- One sheet of a three-pole rotor core; 28 make a core 14 mm long. 2.8 million a year.
- Shaft: a hard knurl 2.1 mm across, with 2.0 mm journals beyond it that the core must pass.
- Magnets: two arcs, 8.7 mm inner radius about the shaft. The air gap should be about 0.4 mm.
- Each tooth carries 93 µWb; the field in the rotor alternates at about 70 Hz.
- Round each tooth go 290 turns of 0.13 mm wire, laid by a needle from outside.
- The rear end insulator has a blind pocket on every tooth, 5 mm from the axis, 0.9 mm across and 0.3 mm deep. The core has to key it.
- The sheets must hold together as one stack before the shaft goes in.

The magnets and the air gap put the rim at 16.6 mm. A tooth 3.8 mm wide over 14 mm carries 93 µWb at 1.75 T, near the knee of electrical steel but still below saturation. At 70 Hz the common 0.5 mm sheet, M400-50A, is thin enough.

The hub is 5.8 mm across. Beside the 2.05 mm bore it leaves 3.75 mm of steel in all, almost a tooth's width, so the flux is not choked there. The shoes cover 100° each. The 20° left between them lets the winding needle in.

Stamping suits the number, and it can form the joints of the stack too. A half-sheared peg in each tooth stands 0.25 mm proud and is 0.02 mm larger than the hollow in the next sheet, so the sheets grip each other. They must not be pressed together in the die: with pegs on every sheet, each core would grip the next one as well. The usual cure, an end sheet pierced through at the pegs, would take away the insulator's keys. So the sheets drop from the die loose, and a nest outside it takes 28 at a time and presses them together. The last sheet's pegs stand in the insulator's pockets. The bore clears the journals by 0.05 mm and bites on the knurl.

CAD program (CadQuery, mm):

```python
"""Lamination."""

import math
import cadquery as cq

KNURL_BORE = 2.05
POLES = 3
LAMINATION_T = 0.5
CORE_D, CORE_HUB_D, TOOTH_W, SHOE_T, SHOE_ARC, CORE_CORNER_R = 16.6, 5.8, 3.8, 1.3, 100, 0.3
LOCK_D, LOCK_H, LOCK_R, LOCK_GRIP = 0.8, 0.25, 5, 0.02  # a half-sheared peg in each tooth locks the stack and keys the rear insulator
LIP_T = 0.8


def polar(r, degrees):
    return r * math.cos(math.radians(degrees)), r * math.sin(math.radians(degrees))


LOCKS = [polar(LOCK_R, k * 360 / POLES) for k in range(POLES)]


def arc_strip(inner, outer, arc, at=0):
    """A part of a ring, centred on the angle at."""
    start, end = at - arc / 2, at + arc / 2
    return (
        cq.Workplane("XY")
        .moveTo(*polar(inner, start))
        .threePointArc(polar(inner, at), polar(inner, end))
        .lineTo(*polar(outer, end))
        .threePointArc(polar(outer, at), polar(outer, start))
        .close()
    )


def star(outer, lap=0):
    """The hub, three teeth and their shoes; lap is how far it stands into the slots all round."""
    inner = CORE_D / 2 - SHOE_T - lap
    tooth = (
        cq.Workplane("XY")
        .box(inner + LIP_T / 4, TOOTH_W + 2 * lap, LAMINATION_T, centered=(False, True, False))
        .union(arc_strip(inner, outer, SHOE_ARC).extrude(LAMINATION_T))
    )
    body = cq.Workplane("XY").circle(CORE_HUB_D / 2 + lap).extrude(LAMINATION_T)
    for k in range(POLES):
        body = body.union(tooth.rotate((0, 0, 0), (0, 0, 1), k * 360 / POLES))
    return body.edges("|Z").fillet(CORE_CORNER_R - lap)


bore = cq.Workplane("XY").circle(KNURL_BORE / 2).extrude(LAMINATION_T)
sockets = cq.Workplane("XY").pushPoints(LOCKS).circle(LOCK_D / 2).extrude(LOCK_H)
pegs = (
    cq.Workplane("XY", origin=(0, 0, LAMINATION_T))
    .pushPoints(LOCKS)
    .circle((LOCK_D + LOCK_GRIP) / 2)
    .extrude(LOCK_H)
)

result = star(CORE_D / 2).cut(bore).cut(sockets).union(pegs)
```
